A 0.4 kg cabinet heater hangs on a mounting rail by this part. Origin: middle of the rail, on the front face of its lips; x towards the heater, z up, in mm.

- Rail: EN 60715, 35 wide (35.3 at most), lips 1 thick, mounting plate 7.5 behind the lips' face.
- Heater: two blind bosses, 6 across, at z ±22, for ST2.9 screws.
- A separate sprung catch, 15 wide, slides up and down between this part and the heater. Its two noses, 1.2 thick at y ±9.3, reach back past the lower lip and sweep z −15.3 to −25.2.
- Worst load: 50 N downward, 92 in front of the lips.
- The fitter hangs the heater on the upper lip and swings it home. Once home, it must not lift off, and lifting must not load the catch.
- Yearly need: 20,000.

The 50 N load pulls the upper lip with 50 × 92 / 35 = 131 N, or 66 N for each of two hooks. In the ear beside the plate, 4.6 × 0.8 mm, this bends to 66 × 3.8 / 0.49 = 510 MPa, with twist on top. Mild steel would yield, so the part is stamped from hardened spring strip, with inner bend radii of 3.2 mm, four times the thickness.

The hooks reach 1.4 mm behind the upper lip, in a slot of 1.2 mm for the 1 mm lip. Two fixed shoulders lie under the lower lip, 35.4 mm from the hooks' seats. The widest rail has 0.1 mm play, and a lift is stopped long before the hooks let go.

Two gaps, 3.6 mm wide and open at the foot, let the catch's noses through. A bent lip along the top stiffens the plate above the upper screw. All flanges end 5.2 mm behind the lips' face, clear of the mounting plate.

The part in FreeCAD (millimetres):

```python
"""Rail clip. The rail's lips lie against x = 0, with the middle of the rail at z = 0."""

import FreeCAD as App
import Part
from FreeCAD import Vector
import math

CLEAR_D = 3.2
PLAY = 0.2
RECESS = 35.4
LIP_SLOT = 1.2
HOOK_REACH = 1.4
CLIP_T, CLIP_W, CLIP_DEPTH, CLIP_TOP, EAR_L = 0.8, 42, 5.2, 29, 1.8
FLANGE_FOOT, FLANGE_TOP, CLAW_H = 20.3, 24.9, 1.6
BEND_RATIO = 4  # inner radius over thickness in hardened strip
CLIP_SCREW_Z = 22  # clear of the rail
PLATE_W, PLATE_FOOT, GAP_W, GAP_TOP = 33.6, -26, 3.6, -14.5  # the catch reaches through two gaps in the plate
SEAT, FLANGE_Y, FOOT_INSET = RECESS / 2, (CLIP_W - CLIP_T) / 2, 3  # the plate narrows towards its foot
PLATE = [(0, 0), (PLATE_W / 2, 0), (PLATE_W / 2 - FOOT_INSET, GAP_TOP), (PLATE_W / 2 - FOOT_INSET, PLATE_FOOT), (0, PLATE_FOOT)]
LIP_PATH = [(CLIP_T / 2, 0), (CLIP_T / 2, CLIP_TOP - CLIP_T / 2), (-CLIP_DEPTH, CLIP_TOP - CLIP_T / 2)]
HOOK_PATH, SHOULDER_PATH = ([(CLIP_T / 2, 0), (CLIP_T / 2, y), (-CLIP_DEPTH, y)] for y in (FLANGE_Y, FLANGE_Y - FOOT_INSET))
CLAW = [(0, SEAT), (0, SEAT + CLAW_H), (EAR_L - CLIP_DEPTH, SEAT + CLAW_H), (EAR_L - CLIP_DEPTH, FLANGE_FOOT)]
HOOK = [(-CLIP_DEPTH, FLANGE_FOOT), (-CLIP_DEPTH, SEAT - HOOK_REACH), (-LIP_SLOT - PLAY, SEAT - HOOK_REACH), (-LIP_SLOT, SEAT), *CLAW]
SHOULDER = [(x, -z) for x, z in [(-CLIP_DEPTH, FLANGE_FOOT), (-CLIP_DEPTH, SEAT + 1), (-2 * LIP_SLOT, SEAT), *CLAW]]
CATCH_T = 1.2
CATCH_W = 15
CATCH_Y = CATCH_W / 2 + 1.5 * CATCH_T


def polygon(points):
    return Part.Face(Part.makePolygon(points + points[:1]))


def bent_strip(path, thickness, ratio=BEND_RATIO):
    """The section of a strip along a centre line."""
    start, corner, end = path
    u = (corner - start).normalize()
    v = (end - corner).normalize()
    inner, outer = ratio * thickness, (ratio + 1) * thickness
    centre = corner + (v - u) * ((ratio + 0.5) * thickness)
    middle = (u - v) * math.sqrt(0.5)
    a, b = start - v * (thickness / 2), centre - v * outer
    c, d = centre + u * outer, end + u * (thickness / 2)
    e, f = end - u * (thickness / 2), centre + u * inner
    g, h = centre - v * inner, start + v * (thickness / 2)
    return Part.Face(Part.Wire([
        Part.LineSegment(a, b).toShape(),
        Part.Arc(b, centre + middle * outer, c).toShape(),
        Part.LineSegment(c, d).toShape(),
        Part.LineSegment(d, e).toShape(),
        Part.LineSegment(e, f).toShape(),
        Part.Arc(f, centre + middle * inner, g).toShape(),
        Part.LineSegment(g, h).toShape(),
        Part.LineSegment(h, a).toShape(),
    ]))


# Plate with a stiffening lip at the top
lip = bent_strip([Vector(x, -PLATE_W / 2, z) for x, z in LIP_PATH], CLIP_T).extrude(Vector(0, PLATE_W, 0))
ears = Part.makeBox(EAR_L, CLIP_W, CLIP_T, Vector(-CLIP_DEPTH, -CLIP_W / 2, CLIP_TOP - CLIP_T))
half = [polygon([Vector(0, y, z) for y, z in PLATE]).extrude(Vector(CLIP_T, 0, 0))]

# Side flanges: a fixed hook over the upper lip, and a fixed shoulder under the lower one, so that it can't be lifted or rolled off
for way, path, outline in ((1, HOOK_PATH, HOOK), (-1, SHOULDER_PATH, SHOULDER)):
    strip = bent_strip([Vector(x, y, way * FLANGE_FOOT) for x, y in path], CLIP_T)
    half.append(strip.extrude(Vector(0, 0, way * (FLANGE_TOP - FLANGE_FOOT))))
    claw = polygon([Vector(x, path[-1][1] - CLIP_T / 2, z) for x, z in outline])
    half.append(claw.extrude(Vector(0, CLIP_T, 0)))
other_half = [s.mirror(Vector(0, 0, 0), Vector(0, 1, 0)) for s in half]
clip = lip.multiFuse([ears] + half + other_half).removeSplitter()

for y in (-CATCH_Y, CATCH_Y):
    clip = clip.cut(Part.makeBox(2 * CLIP_T, GAP_W, GAP_TOP - PLATE_FOOT, Vector(-CLIP_T, y - GAP_W / 2, PLATE_FOOT)))
for z in (-CLIP_SCREW_Z, CLIP_SCREW_Z):
    clip = clip.cut(Part.makeCylinder(CLEAR_D / 2, 3 * CLIP_T, Vector(-CLIP_T, 0, z), Vector(1, 0, 0)))

result = clip.removeSplitter()
Part.show(result)
```
